A robotic mower of 7.5 kg parks on this base, which also holds its charging tower upright on the lawn; 20,000 are needed a year. Measure x from the parked mower's drive axle toward its tail, y from the centre line and z from the lawn. The mower arrives from +x and must stand at z = 12. Its drive wheels, 44 mm wide with inner faces at y = ±140, press with 26 N each, and its casters roll at about y = ±88 near x = −292. The tower stands on the top between x = −507 and −409, about 264 mm wide, and takes four 4.2 mm screws from below at x = −501 and −415, y = ±45. A 3 mm boundary wire must run under the centre line from the tail end. Pegs hold the base down, people will tread on it, rain must drain, and it may cover 750 × 480 mm.

The lawn carries the load, so the plate only has to spread it and not hold water. I mould it in PP, which wet soil does not harm. It must be an impact copolymer with carbon black and a UV stabiliser, as plain PP turns brittle in sun and frost and would crack underfoot. The top is a 3 mm grid with slots of 9 × 21 mm, through which rain drains and which form in the line of draw. The bars across the direction of travel stand 1.2 mm higher than the others and give the tyres an edge to grip. Ribs run lengthwise under the bars every 25.5 mm down to the ground, so a 44 mm wheel or a shoe always has one beneath it.

From x = 76 the top falls to about 3 mm at the entry, a ramp of 7.5°. The other edges are bevelled. Notches along the middle, 3.4 mm wide at the top and 4.2 mm high, take the wire. Six peg holes are sunk below the surface. The plate measures 670 × 418 mm.

The part in FreeCAD (millimetres):

```python
"""Dock plate."""

import math
import FreeCAD as App
import Part
from FreeCAD import Vector

GROUND = 12  # top of the dock's plate
PLATE = [(-527, 108, 25), (-406, 209, 70), (143, 209, 28)]  # corners: x, y, radius
PLATE_WALL, PLATE_BEVEL, RAMP_X = 3, 13, 76
SLOT_X, SLOT_PITCH, SLOT_W, SLOT_COLUMNS = -393.8, 15.3, 9, 30
SLOT_ROW, SLOT_L, SLOT_EDGE, BAR_DROP = 25.5, 21, 191, 1.2
WIRE_W, WIRE_H, WIRE_EXIT = 3.4, 4.2, 122  # way of the boundary wire under the middle bar, open on the ramp
PEG_HOLES = [(x, s * y, d) for x, y, d in ((-422, 156, 26), (-178, 172, 15), (71, 172, 26)) for s in (-1, 1)]
TOWER_X = -467
TOWER_FEET = [(x, s * 45) for x in (-501, -415) for s in (-1, 1)]
TOWER_DRAINS = [(TOWER_X, s * SLOT_ROW / 2) for s in (-1, 1)]  # in the plate
BIG = (3.4, 8.4, 4.6)
SIDES = (-1, 1)
UP = Vector(0, 0, 1)


def tan(degrees):
    return math.tan(math.radians(degrees))


def block(x0, x1, y0, y1, z0, z1):
    return Part.makeBox(x1 - x0, y1 - y0, z1 - z0, Vector(x0, y0, z0))


def boss(x, y, d, draft=5):
    """The round boss about a peg hole, wider by the draft toward its root."""
    height = GROUND + 1
    cone = Part.makeCone(d / 2 + 2, d / 2 + 2 + height * tan(draft), height, Vector(x, y, -1))
    bar = round(y / SLOT_ROW) * SLOT_ROW  # the cone's seam lies inside the rib under this bar
    cone.rotate(Vector(x, y, 0), UP, math.degrees(math.asin((bar - y) / (d / 2 + 2.5))))
    return cone


def outline(points):
    return Part.makePolygon([*points, points[0]])


def frustum(*rings):
    """A solid with flat sides through rings of corners."""
    sides = [[a[k - 1], a[k], b[k], b[k - 1]] for a, b in zip(rings, rings[1:]) for k in range(len(a))]
    return Part.Solid(Part.Shell([Part.Face(outline(corners)) for corners in (*sides, rings[0], rings[-1])]))


def rib(a, b, tip, root, t, draft=0.6):
    """A drafted rib from a to b, t thick at its tip."""
    along = (Vector(*b) - Vector(*a)).normalize()
    across, grow = Vector(-along.y, along.x, 0), abs(root - tip) * tan(draft)

    def ring(z, g):
        return [Vector(*p, z) + along * (g * e) + across * ((t / 2 + g) * s) for p, e, s in ((a, -1, -1), (b, 1, -1), (b, 1, 1), (a, -1, 1))]

    return frustum(ring(tip, 0), ring(root, grow))


def along_x(points, x0, x1):
    return Part.Face(outline([Vector(x0, y, z) for y, z in points])).extrude(Vector(x1 - x0, 0, 0))


def along_y(points, y0, y1):
    return Part.Face(outline([Vector(x, y0, z) for x, z in points])).extrude(Vector(0, y1 - y0, 0))


def turned(points):
    """A solid of revolution about z from its half section (r, z)."""
    return Part.Face(outline([Vector(r, 0, z) for r, z in points])).revolve(Vector(0, 0, 0), UP, 360)


def both(points):
    """A half outline (across, other) with its mirror image."""
    return [*points, *[(-a, b) for a, b in reversed(points) if a]]


def plate_body(wall=0):
    corners = [*PLATE, *[(x, -y, r) for x, y, r in reversed(PLATE)]]  # clockwise
    rounds = []  # centre, radius and the outward directions in which the rounding starts and ends
    for k, (x, y, r) in enumerate(corners):
        x0, y0, _ = corners[k - 1]
        x1, y1, _ = corners[(k + 1) % len(corners)]
        start = Vector(y0 - y, x - x0, 0).normalize()
        end = Vector(y - y1, x1 - x, 0).normalize()
        centre = Vector(x, y, 0) - (start + end) * (r / (1 + start.dot(end)))
        rounds.append((centre, r, start, end))

    if wall:
        levels = [(-0.5, wall / 1.5), (GROUND - wall, PLATE_BEVEL + wall / 3)]  # z, inset
    else:
        levels = [(0, 0), (2.5, 0), (GROUND, PLATE_BEVEL)]

    def at(centre, r, way, level):
        z, inset = level
        return centre + way * (r - inset) + Vector(0, 0, z)

    faces = []
    for low, high in zip(levels, levels[1:]):
        for k, (centre, r, start, end) in enumerate(rounds):
            c0, r0, _, end0 = rounds[k - 1]
            a, b = at(centre, r, start, low), at(centre, r, start, high)
            faces.append(Part.Face(outline([at(c0, r0, end0, low), a, b, at(c0, r0, end0, high)])))
            faces.append(Part.makeLine(a, b).revolve(centre, Vector(0, 0, -1), math.degrees(start.getAngle(end))))
    for level in (levels[0], levels[-1]):
        edges = []
        for k, (centre, r, start, end) in enumerate(rounds):
            c0, r0, _, end0 = rounds[k - 1]
            a, b = at(centre, r, start, level), at(centre, r, end, level)
            middle = at(centre, r, (start + end).normalize(), level)
            edges.append(Part.makeLine(at(c0, r0, end0, level), a))
            edges.append(Part.Arc(a, middle, b).toShape())
        faces.append(Part.Face(Part.Wire(edges)))
    body = Part.Solid(Part.Shell(faces))

    ramp = along_y([(RAMP_X, GROUND - wall), (PLATE[2][0] + 10, 1.8 - wall), (PLATE[2][0] + 10, 20), (RAMP_X, 20)], -220, 220)
    return body.cut(ramp)


def wire_way():
    """A notch in every rib along the middle, in which the boundary wire leads the mower to the pins."""
    return along_x(both([(WIRE_W / 2 + 0.6, -1), (WIRE_W / 2, WIRE_H)]), PLATE[0][0] - 5, WIRE_EXIT)


def make_dock_plate():
    under = GROUND - PLATE_WALL
    columns = [SLOT_X + k * SLOT_PITCH for k in range(SLOT_COLUMNS)]
    bars = [k * SLOT_ROW for k in range(-7, 8)]
    rows = [(y + SLOT_ROW / 2, SLOT_L) for y in bars[:-1]]
    last = bars[-1] + (SLOT_ROW - SLOT_L) / 2
    rows = sorted(rows + [(s * (last + SLOT_EDGE) / 2, SLOT_EDGE - last) for s in SIDES])

    def clear(x, y, length):
        return all(abs(x - u) > d / 2 + SLOT_W / 2 + 2 or abs(y - v) > d / 2 + length / 2 + 1 for u, v, d in PEG_HOLES)

    ribs = [rib((-540, y), (150, y), -1, GROUND, 1.8) for y in bars]  # under every bar, so that it bears a foot
    ribs += [rib((x, -215), (x, 215), -1.5, GROUND + 1, 1.8) for x in (-485, -448, *(c + SLOT_PITCH / 2 for c in columns[2::3]), 90)]
    hollow = plate_body(PLATE_WALL).cut([*ribs, *(boss(x, y, d) for x, y, d in PEG_HOLES)])
    plate = plate_body().cut(hollow).removeSplitter()

    pegs = []
    for x, y, d in PEG_HOLES:
        peg = turned([(0, -1), (d / 4, -1), (d / 4 + 0.1, 3.5), (d / 2 - 1, 3.5), (d / 2, GROUND + 1), (0, GROUND + 1)])
        pegs.append(peg.translated(Vector(x, y, 0)))
    slots = [block(x - SLOT_W / 2, x + SLOT_W / 2, y - length / 2, y + length / 2, under - 0.5, GROUND + 1) for x in columns for y, length in rows if clear(x, y, length)]
    slots += [block(x - SLOT_W / 2, x + SLOT_W / 2, a, b, GROUND - BAR_DROP, GROUND + 1) for x in columns for (a, m), (b, n) in zip(rows, rows[1:]) if clear(x, a, m) and clear(x, b, n)]  # the short bars lie lower
    holes = [Part.makeCylinder(BIG[2] / 2, GROUND + 2 - under, Vector(x, y, under - 1)) for x, y in (*TOWER_FEET, *TOWER_DRAINS)]

    plate = plate.cut([wire_way(), rib((WIRE_EXIT, 0), (PLATE[2][0] + 5, 0), -1, GROUND, WIRE_W + 1.4, 3)]).removeSplitter()
    return plate.cut([*pegs, *slots, *holes]).removeSplitter()


result = make_dock_plate()
Part.show(result)
```
